- Part of a robot wrist: closes the gear room from below and carries the lower bearings of both gear shafts.
- Datum: axis of the hollow output, x 0, y 0; depth counts down from the joint face.
- Output: bearing 60 × 78 × 10 from the joint face, and below it a grease seal 60 × 72 × 5.
- Pinion shaft: at x −30, y −40, bearing 8 × 16 × 5 from the joint face. The gears allow only 0.04 mm of play.
- Wrist: foot about 106 × 107 mm; M4 threads on a 99 mm circle at 45, 135, 212 and 315°; 4 mm dowels on 102 at 32 and 302°.
- A tool flange, 80 mm across, turns from 18 mm below the joint. At its zero, a drilled mark in its rim stands at 90°, under one in the cover's side.
- About 400 N on the large bearing at peak.
- Hot spatter from below. 3,000 a year.

Gear play depends on the distance between the two bearing seats. Both open toward the joint face, so I mill them in one setting from 6061-T6 plate. A casting would need the same cuts and save little on so flat a part.

The cover is 17 mm thick: 10 for the large bearing, 5 for the seal, and 2 between them. It ends 1 mm above the turning tool flange, a gap that little spatter enters.

The bearing rests on the ledge between its 78 mm seat and the 72 mm seal bore. The seal goes in from below, so it can be renewed with the gears closed. Between the two bearing seats 50 − 39 − 8 = 3 mm of metal remains.

The outline follows the wrist's foot. Four M4 heads are sunk 5 mm, which puts them 1 mm inside the face and clear of the flange. Their pockets open downward outside the flange's edge, so spatter can reach the sockets: pick them clean before a key goes in. Two dowels bring the cover back to the same place after service.

The part in build123d (millimetres):

```python
"""Gear cover, z up. The hollow output's axis is at x 30, y 0; the joint face is at z -172 and the underside at z -189."""

import math
from functools import cache
from typing import NamedTuple
from build123d import *

TWIST_X = 30
FLANGE_Z = -200
FRONT = (1, 0, 0)
LEFT = (0, 1, 0)
UP = (0, 0, 1)
DOWN = (0, 0, -1)
CUT = Mode.SUBTRACT
LEAD_IN = 0.5


def facing(way, x=0, y=0, z=0):
    return Plane((x, y, z), x_dir=LEFT if way[0] else FRONT, z_dir=way)


def outline(circles, inset=0):
    """The face inside a band drawn anticlockwise round circles (x, y, r); a negative r is a hollow, 0 a sharp corner."""
    circles = [(Vector(x, y), r - inset) for x, y, r in circles]
    pairs = list(zip(circles, circles[1:] + circles[:1]))
    heads = [math.atan2(b.Y - a.Y, b.X - a.X) + math.asin((r - s) / (b - a).length) for (a, r), (b, s) in pairs]
    on = lambda centre, r, head: centre + Vector(math.sin(head), -math.cos(head)) * r
    edges = []
    for k, ((a, r), (b, s)) in enumerate(pairs):
        if r:
            sweep = (heads[k] - heads[k - 1]) % math.tau - math.tau * (r < 0)
            edges.append(Edge.make_three_point_arc(*(on(a, r, heads[k - 1] + sweep * f) for f in (0, 0.5, 1))))
        edges.append(Edge.make_line(on(a, r, heads[k]), on(b, s, heads[k])))
    return Face(Wire(edges))


def slab(circles, z0, z1, at=Plane.XY, inset=0):
    return Solid.extrude(at.offset(z0) * outline(circles, inset), at.z_dir * (z1 - z0))


def turned(profile, at=Plane.XY):
    """A profile of corners (diameter, height) or (diameter, height, fillet), revolved about the plane's normal."""
    with BuildPart() as part:
        with BuildSketch(Plane(at.origin, x_dir=at.x_dir, z_dir=-at.y_dir)) as half:
            with BuildLine():
                Polyline([(p[0] / 2, p[1]) for p in profile], close=True)
            make_face()
            for d, z, r in (p for p in profile if len(p) > 2):
                fillet(half.vertices().sort_by_distance((d / 2, z))[0], r)
        revolve(axis=Axis(at.origin, at.z_dir))
    return part.solid()


def rod(d, z0, z1, at=Plane.XY):
    return Solid.make_cylinder(d / 2, abs(z1 - z0), at.offset(min(z0, z1)))


class Bore(NamedTuple):
    """A milled bore: the plane of its mouth, looking out, and its steps (diameter, depth), the widest first. The mouth has a lead-in, and so has each sunk diameter in seats."""
    mouth: Plane
    steps: list
    lead: float = LEAD_IN
    seats: tuple = ()

    def solid(self):
        corners, top = [], 0
        for d, depth in self.steps:
            lead = LEAD_IN * (d in self.seats) if top else self.lead
            corners, top = corners + [(d + 2 * lead, top)] * bool(lead) + [(d, top - lead), (d, -depth)], -depth
        return turned([(0, 0), *corners, (0, top)], self.mouth)


def polar(r, degrees):
    return r * math.cos(math.radians(degrees)), r * math.sin(math.radians(degrees))


PITCH = {3: 0.5, 4: 0.7, 5: 0.8, 6: 1, 8: 1.25, 10: 1.5, 12: 1.75, 16: 2}
CLEARANCE = {3: 3.4, 4: 4.5, 5: 5.5, 6: 6.6, 8: 9, 10: 11, 12: 13.5, 16: 18}
HEAD_D = {3: 5.5, 4: 7, 5: 8.5, 6: 10, 8: 13, 10: 16, 12: 18, 16: 24}
KEY_AF = {3: 2.5, 4: 3, 5: 4, 6: 5, 8: 6, 10: 8, 12: 10, 16: 14}


class Screws(NamedTuple):
    """A set of screws: grip is what lies under the head, at are points on the tapped face, way points to the heads, sunk is the counterbore's depth."""
    m: int
    length: float
    grip: float
    way: tuple
    at: list
    sunk: float = 0

    @property
    def thread(self):
        return self.length - self.grip + 2 * PITCH[self.m]

    @property
    def drilled(self):
        return self.thread + 2 * PITCH[self.m]

    def planes(self):
        return [Plane(p, z_dir=self.way) for p in self.at]

    def tapped(self):
        core = self.m - PITCH[self.m]
        hole = turned([(0, 0), (self.m, 0), (self.m, -self.thread), (core, -self.thread), (core, -self.drilled), (0, -self.drilled - 0.3 * core)])
        return [plane * hole for plane in self.planes()]

    def cleared(self):
        holes = [rod(CLEARANCE[self.m], 0, self.grip, plane) for plane in self.planes()]
        return holes + [rod(HEAD_D[self.m] + 1, self.grip, self.grip + self.sunk, plane) for plane in self.planes() if self.sunk]

    def seen_from(self, plane):
        way = plane.to_local_coords(plane.origin + Vector(self.way))
        return self._replace(way=tuple(round(v) for v in way), at=[tuple(plane.to_local_coords(Vector(p))) for p in self.at])

    def threads(self, depth=None):
        return [{"male": False, "d": self.m, "pitch": PITCH[self.m], "from": p, "to": Vector(p) - Vector(self.way) * (depth or self.thread)} for p in self.at]

    def fitted(self, *frames):
        return [frame * plane.offset(self.grip).location * make_cap_screw(self.m, self.length) for frame in frames for plane in self.planes()]


def ring(at, pcd, angles, start=0):
    """Points on a bolt circle: so many, evenly spaced, or at the angles listed."""
    angles = [start + 360 * k / angles for k in range(angles)] if isinstance(angles, int) else angles
    return [tuple(at.from_local_coords(polar(pcd / 2, a))) for a in angles]


@cache
def make_cap_screw(m, length):
    with BuildPart() as screw:
        add(turned([(0, -length), (0.8 * m, -length), (m, 0.1 * m - length), (m, 0), (HEAD_D[m], 0), (HEAD_D[m], 0.9 * m), (HEAD_D[m] - 0.2 * m, m), (0, m)]))
        with BuildSketch(Plane.XY.offset(m)):
            RegularPolygon(KEY_AF[m] / 2, 6, major_radius=False)
        extrude(amount=-0.55 * m, mode=CUT)
    return screw.part


WRIST_FOOT_Z = (-160, -172)
GEAR_COVER_Z = -189
WRIST_FOOT = [(0, -40, 15), (50, -20, 32), (83, 0, 0), (50, 20, 32), (10, 20, 32), (-23, 0, 0)]
TWIST_AXIS = facing(UP, TWIST_X)
B688 = (8, 16, 5)
B6812 = (60, 78, 10)
TIGHT = 0.01
LOWER_SEAL = (60, 72, 5)
MARK_D, MARK_DEPTH = 3, 2.5  # home marks: a drilled pair at each joint lines up at its zero


def blind_hole(d, depth, at):
    return turned([(0, 2), (d, 2), (d, -depth), (0, -depth - 0.3 * d)], at)


def home_mark(at):
    return blind_hole(MARK_D, MARK_DEPTH, at)


def dowel_holes(size, points):
    return [rod(size[0], -size[1] / 2 - 1, size[1] / 2 + 1, Plane(p)) for p in points]


TWIST_TEETH = 83
TWIST_PINION_TEETH = 17
SHAFT_Y = -math.sqrt(((TWIST_TEETH + TWIST_PINION_TEETH) / 2) ** 2 - TWIST_X ** 2)
MESH_ANGLE = math.degrees(math.atan2(-SHAFT_Y, TWIST_X))
SOLE_Z = WRIST_FOOT_Z[1]
GEAR_COVER_SCREWS = Screws(4, 20, 12, DOWN, ring(TWIST_AXIS.offset(SOLE_Z), 99, (45, 135, 212, 315)), 5)
COVER_DOWEL, COVER_DOWELS = (4, 10), ring(TWIST_AXIS.offset(SOLE_Z), 102, (32, 302))
GEAR_COVER_BORES = [Bore(TWIST_AXIS.offset(SOLE_Z), [(B6812[1] - TIGHT, B6812[2]), (LOWER_SEAL[1], SOLE_Z - GEAR_COVER_Z)]),
                    Bore(facing(UP, 0, SHAFT_Y, SOLE_Z), [(B688[1] - TIGHT, B688[2]), (14, B688[2] + 1)])]
LOWER_SEAL_MOUTH = Bore(facing(DOWN, TWIST_X, 0, GEAR_COVER_Z), [(LOWER_SEAL[1], LOWER_SEAL[2])])
FLANGE_D = 80
OUTPUT_TURN = (MESH_ANGLE + (MESH_ANGLE + 90) * TWIST_PINION_TEETH / TWIST_TEETH + 180 / TWIST_TEETH) % (360 / TWIST_TEETH) - 180 / TWIST_TEETH
TWIST_MARKS = [facing(LEFT, TWIST_X, 52, GEAR_COVER_Z + 5),
               Plane((*polar(FLANGE_D / 2, 90 - OUTPUT_TURN), FLANGE_Z + 5), z_dir=(*polar(1, 90 - OUTPUT_TURN), 0))]  # gear cover, flange

with BuildPart() as cover:
    add(slab(WRIST_FOOT, GEAR_COVER_Z, SOLE_Z))
    add([bore.solid() for bore in (*GEAR_COVER_BORES, LOWER_SEAL_MOUTH)], mode=CUT)
    add([*GEAR_COVER_SCREWS.cleared(), *dowel_holes(COVER_DOWEL, COVER_DOWELS), home_mark(TWIST_MARKS[0])], mode=CUT)

result = cover.part
```
